Hydraulic valves leave the factory with two open conduit ports in their terminal box. Each port needs a closure that keeps dirt out until the electrician fits the cable.

- Port: G1/2 internal thread, 20.955 mm major diameter and 14.5 mm deep, with its crests at 19 mm.
- Port face: the flat end of a plastic hexagon, 25 mm across flats.
- Pushed in by hand, without turning.
- Must stay in during packing and transport, and come out again without harm to the plastic thread.
- Carries no load and no pressure; it is thrown away or recycled after fitting.
- Two on every valve, so 40,000 a year.

Pushing in without turning calls for a soft plug that the thread itself can grip. The shank is 18.4 mm across at its tip, so it starts freely in the 19 mm crests. It then swells to 19.4 mm at the flange. The crests bite 0.2 mm into it all round and hold it, and no thread has to be moulded.

LDPE is soft enough to take this 2% squeeze and cannot damage the box's thread. The cap is a hollow cup, open to the outside, with walls of 1 to 1.3 mm that give as it goes in. It reaches 8 mm into the port, which is plenty for a part without load.

A flange 24 mm across and 1 mm thick stops it at the face and covers the thread's mouth by 1.5 mm all round.

It is injection-moulded, parted at the flange and gated in the middle of the closed end, where a small pip thickens the wall.

CAD program (CadQuery, mm):

```python
"""Dust cap."""

import cadquery as cq

EDGE = 0.5
CONDUIT_CORE = 19
DUST_D, DUST_T, DUST_BORE, DUST_L, DUST_GRIP, PIP_D = 24, 1, 17.5, 8, 0.4, 3


def section(points):
    """The half section of a round piece about z, from (diameter, z) points."""
    return cq.Workplane("XZ").polyline([(d / 2, z) for d, z in points]).close()


shank = CONDUIT_CORE + DUST_GRIP  # the crests of the G1/2 thread bite into it
cap = section([(0, -DUST_L), (shank - DUST_T, -DUST_L), (shank - DUST_GRIP / 3, -2 * DUST_L / 3), (shank, 0), (DUST_D, 0), (DUST_D, DUST_T), (DUST_BORE, DUST_T),
               (DUST_BORE - DUST_T, DUST_T - DUST_L), (0, DUST_T - DUST_L)]).revolve(360, (0, 0), (0, 1))
cap = cap.edges("%CIRCLE").edges(">>Z or >>Z[1]").fillet(EDGE)
pip = cq.Solid.makeCone(PIP_D / 2, PIP_D / 4, EDGE, pnt=cq.Vector(0, 0, DUST_T - DUST_L))  # pip over the gate

result = cap.union(cq.Workplane(obj=pip))
```
